On the console of a cross trainer, a holder supports the user's tablet, which stands 150 to 175 mm high and is up to 10 mm thick. Two ST4.2 screws hold it from behind, 20 mm each side of the middle and 22 mm above its lower end. A sprung clamp closes on its upper end; the clamp's hook then stands 10.5 mm above that end and can rise another 50 mm. Two 5 mm rods guide the clamp, 55 mm each side of the middle and 6.5 mm in front of the holder's back face. Each has a spring and head, 8.4 mm across, that need 74.5 mm of length inside the holder and are put in from below. Rubber pads 1 mm thick line the tablet's seat. Sweat drips on it, and 4,000 are needed a year.

The holder has the same side view all along its width, with hollow rooms for the springs, so it is extruded in 6063-T6 and sawn to 164 mm. That takes only about 660 m of profile a year, and the die is cheap beside a mould.

The height is 128 mm. With a 4 mm ledge and its pad, the clamp then takes thin tablets from 133.5 to 183.5 mm, and 10 mm thick ones from about 130 to 180 mm. The ledge is 23 mm deep behind an 8 mm lip, which leaves space for a thick tablet and fingers.

The back is 13 mm thick, with 2 mm walls in front of and behind two rooms 9 mm deep. The upper room is 82 mm long and holds spring and rod head. Its end wall is 4 mm thick, because the springs push on it and its 5.3 mm holes guide the rods. Bores of 8.7 mm from the lower end let rods and springs in. The screws bite into 3.4 mm holes in the back wall. Anodising resists sweat.

The part in CadQuery (millimetres):

```python
"""Tablet holder."""

import cadquery as cq

PILOT = 3.4
CLAMP_Y = 128
CLAMP_WALL = 4
CLAMP_RODS = (-55, 55)
ROD_Z = 6.5
HOLDER_W = 164
HOLDER_SCREWS = [(-20, 22), (20, 22)]

# corners as (y, z, radius)
HOLDER_SECTION = [(0, 0, 4), (CLAMP_Y, 0, 0.5), (CLAMP_Y, 13, 0.5), (4, 13, 1), (4, 36, 1), (12, 36, 1), (12, 39, 1), (0, 39, 3)]
# rooms as (y0, y1, z0, z1, radius)
HOLDER_ROOMS = [(3, 40, 2, 11, 1.5), (42, CLAMP_Y - CLAMP_WALL, 2, 11, 0.5)]

side = cq.Workplane("YZ", origin=(-HOLDER_W / 2, 0, 0))

holder = side.polyline([(y, z) for y, z, _ in HOLDER_SECTION]).close().extrude(HOLDER_W)
for y, z, r in HOLDER_SECTION:
    holder = holder.edges(cq.selectors.NearestToPointSelector((0, y, z))).fillet(r)

for y0, y1, z0, z1, r in HOLDER_ROOMS:
    room = (
        side.center((y0 + y1) / 2, (z0 + z1) / 2)
        .rect(y1 - y0, z1 - z0)
        .extrude(HOLDER_W)
        .edges("|X")
        .fillet(r)
    )
    holder = holder.cut(room)

screws = cq.Workplane("XY").pushPoints(HOLDER_SCREWS).circle(PILOT / 2).extrude(5)

rods = [(x, ROD_Z) for x in CLAMP_RODS]
back_rods = cq.Workplane("XZ").pushPoints(rods).circle(8.7 / 2).extrude(-45)
front_rods = cq.Workplane("XZ", origin=(0, CLAMP_Y, 0)).pushPoints(rods).circle(5.3 / 2).extrude(10)

result = holder.cut(screws).cut(back_rods).cut(front_rods)
```
